- Closes two flipper drives from above inside a toy's hull. Datum: hull underside, X nose, Z up, mm.
- Hinges: upright axes at (14.8, ±13.4), shafts 35° ahead of abeam. Fork tops z 10, trunnions 1.4 up to z 11.3; allow 0.4 end play. Each takes 45 N sideways.
- Seats at z 10.9: a 1.3 peg at (6, 0), and at each hinge a recess 6.3 wide that ends 1.5 outboard, with a 0.4 ledge along each side.
- Four magnets, 5 × 2, tops at z 8.6, 7.25 inboard of each hinge and 4.35 to either side of the shaft's line: hold them down.
- Coil holders: upright discs 9 × 2.5, tops z 10.6, 8 inboard; they swing 12° each way and share the end play.
- Cross pins are driven in from above, 2.2 inboard. Two 0.07 leads per coil rise there and need anchoring near (7, ±5).
- Board edge at x 5, underside z 12.6; shell at z 17 above (7, ±5).
- 1,000,000 a year.

Both upper bearings, the magnets' hold-downs and the lead anchors all stand upright, so one flat plate can carry them. It is 1.1 mm thick, injection moulded in ABS and glued to the hull. Its top at z 12 leaves 0.6 mm under the board.

Lugs 6.2 mm wide drop into the recesses and fix the bearings in place. Each bearing is a boss with a 1.6 mm bore that ends at z 10.4, 0.4 mm above the fork.

With that play a coil holder can rise to z 11, above the plate's underside. A low dome over each coil is therefore hollow to z 11.2. At the end of its swing a raised holder reaches 3.1 mm from the dome's middle, so the hollow is 6.6 mm wide at the underside, a radius of 3.3 mm; in one 5.4 mm wide the holder would strike the plate from about 9° on. The dome's foot is just as wide, which leaves 1.1 mm of plastic above the hollow.

Four fingers reach down to z 8.7, just over the magnets. A 3 mm window over each cross pin lets it be driven with the plate in place. The leads are laid into the same window through a slit, then glued in a slotted post 3.4 mm high.

The model, in CadQuery:

```python
"""Retainer. One plate carries both upper bearings in its lugs, holds the four magnets down with its fingers and clamps the coils' leads."""

import math
import cadquery as cq

DRAFT = 1
PIVOT_X, PIVOT_Y, PIVOT_Z, SHAFT_ANGLE = 14.8, 13.4, 6.1, 35  # the shaft points 35 degrees ahead of abeam
STROKE = 12  # degrees each way
ARM = 8  # pivot to the middle of the coil
HOLDER_T = 2.5
FORK_HALF = 3.9
BEARING_D = 1.6
BEARING_BOSS_D = 2.8
END_PLAY = 0.4
SUMP_D, SUMP_DEPTH = 6.6, 0.3  # the dome over each coil holder and the hollow under it: width at the foot, and rise; a raised holder swings to 3.1 from the middle
MAGNET_D, MAGNET_T, MAGNET_PLAY = 5, 2, 0.1  # grade N42; the two of a drive turn like poles to their coil
STOP_LIP = 0.4
SEAT_IN = 1.5
ROOM_IN = -3.4
LUG_HALF = 3.1
RETAINER_Z, RETAINER_T, RETAINER_WINDOW_D, RETAINER_WINDOW_AT, RETAINER_SLIT = 10.9, 1.1, 3, 3, 1  # the leads are laid into the window through a slit
RETAINER_OUTLINE = [(3.6, 0), (3.6, 9.5), (7.5, 13.6), (8.5, 13.6), (12, 11.4), (16.4, 9.9), (17, 0)]
FINGER = (1.6, 3)  # holds a magnet down
CLAMP_AT, CLAMP_ANGLE, CLAMP_D, CLAMP_H, CLAMP_SLIT, CLAMP_DEPTH = (7.2, 5), 40, 2.6, 3.4, 0.4, 1  # a slotted post in which a coil's leads are glued
WELL_X = -4
SCREW_X = 10
PEG_HOLE = 1.5
SIDES = (1, -1)  # left, right


def hinge_frame(side):
    """Origin at the pivot, Z out along the shaft, Y up."""
    angle = math.radians(SHAFT_ANGLE)
    out = cq.Vector(math.sin(angle), side * math.cos(angle), 0)
    return cq.Plane((PIVOT_X, side * PIVOT_Y, PIVOT_Z), cq.Vector(0, 0, 1).cross(out), out)


def stop_frame(side, end):
    """The face that the coil holder meets at one end of its stroke: Z into the magnet, Y up."""
    swung = cq.Location(hinge_frame(side)) * cq.Location((0, 0, 0), (0, 1, 0), -end * STROKE)
    return cq.Plane(swung * cq.Location((end * HOLDER_T / 2, 0, -ARM), (0, 1, 0), end * 90))


def clamp_frame(side):
    """On top of a lead clamp, X along its slit towards the board."""
    at = (CLAMP_AT[0], side * CLAMP_AT[1], RETAINER_Z + RETAINER_T + CLAMP_H)
    return cq.Plane(cq.Location(at, (0, 0, 1), 180 + side * CLAMP_ANGLE))


def level(frame, along, z):
    """The level plane at height z, so far along the Z of an upright frame: X as the frame's, Y against its Z."""
    at = frame.toWorldCoords((0, 0, along))
    return cq.Plane((at.x, at.y, z), frame.xDir, (0, 0, 1))


STOPS = [stop_frame(side, end) for side in SIDES for end in (1, -1)]
COILS_AT = [level(hinge_frame(side), -ARM, 0).origin.toTuple()[:2] for side in SIDES]
SCREW_AT = (WELL_X + SCREW_X, 0)


def all_round(half):
    """A closed outline from its left half, which begins and ends on the centre line."""
    return [*half, *((x, -y) for x, y in half[-2:0:-1])]


top, boss = RETAINER_Z + RETAINER_T, PIVOT_Z + FORK_HALF + END_PLAY
retainer = (
    cq.Workplane("XY", origin=(0, 0, RETAINER_Z))
    .polyline(all_round(RETAINER_OUTLINE))
    .close()
    .moveTo(*SCREW_AT)
    .circle(PEG_HOLE / 2)
    .extrude(RETAINER_T)
)
for side in SIDES:
    lug = (
        cq.Workplane(level(hinge_frame(side), SEAT_IN, RETAINER_Z))
        .moveTo(0, (SEAT_IN - ROOM_IN) / 2)
        .rect(2 * LUG_HALF, SEAT_IN - ROOM_IN)
        .extrude(RETAINER_T)
        .edges("|Z")
        .fillet(0.4)
    )
    window = (
        cq.Workplane(level(hinge_frame(side), -RETAINER_WINDOW_AT, RETAINER_Z))
        .circle(RETAINER_WINDOW_D / 2)
        .extrude(RETAINER_T)
        .moveTo(side * LUG_HALF, 0)
        .rect(2 * LUG_HALF, RETAINER_SLIT)
        .extrude(RETAINER_T)
    )
    retainer = retainer.union(lug).cut(window)

# a low dome over each coil
dome = cq.Workplane("XY").pushPoints(COILS_AT).circle(SUMP_D / 2).extrude(SUMP_DEPTH, taper=45)
retainer = retainer.union(dome.translate((0, 0, top))).cut(dome.translate((0, 0, RETAINER_Z)))

for stop in STOPS:
    finger = (
        cq.Workplane(level(stop, STOP_LIP + MAGNET_T / 2 + MAGNET_PLAY, RETAINER_Z))
        .rect(*FINGER[::-1])
        .extrude(PIVOT_Z + MAGNET_D / 2 + MAGNET_PLAY - RETAINER_Z, taper=DRAFT)
    )
    retainer = retainer.union(finger)

for side in SIDES:
    bearing = cq.Workplane(level(hinge_frame(side), 0, boss))
    retainer = (
        retainer.union(bearing.circle(BEARING_BOSS_D / 2).extrude(RETAINER_Z - boss))
        .cut(bearing.circle(BEARING_D / 2).extrude(top - boss))
        .cut(bearing.circle(BEARING_D / 2 + 0.2).extrude(0.2, taper=45))
    )
    clamp = cq.Workplane(clamp_frame(side))
    slit = (
        clamp.workplane(offset=-CLAMP_DEPTH)
        .rect(CLAMP_D + 1, CLAMP_SLIT)
        .extrude(CLAMP_DEPTH, taper=-3 * DRAFT)
    )
    retainer = retainer.union(clamp.circle(CLAMP_D / 2).extrude(-CLAMP_H, taper=-DRAFT)).cut(slit)

result = retainer
```
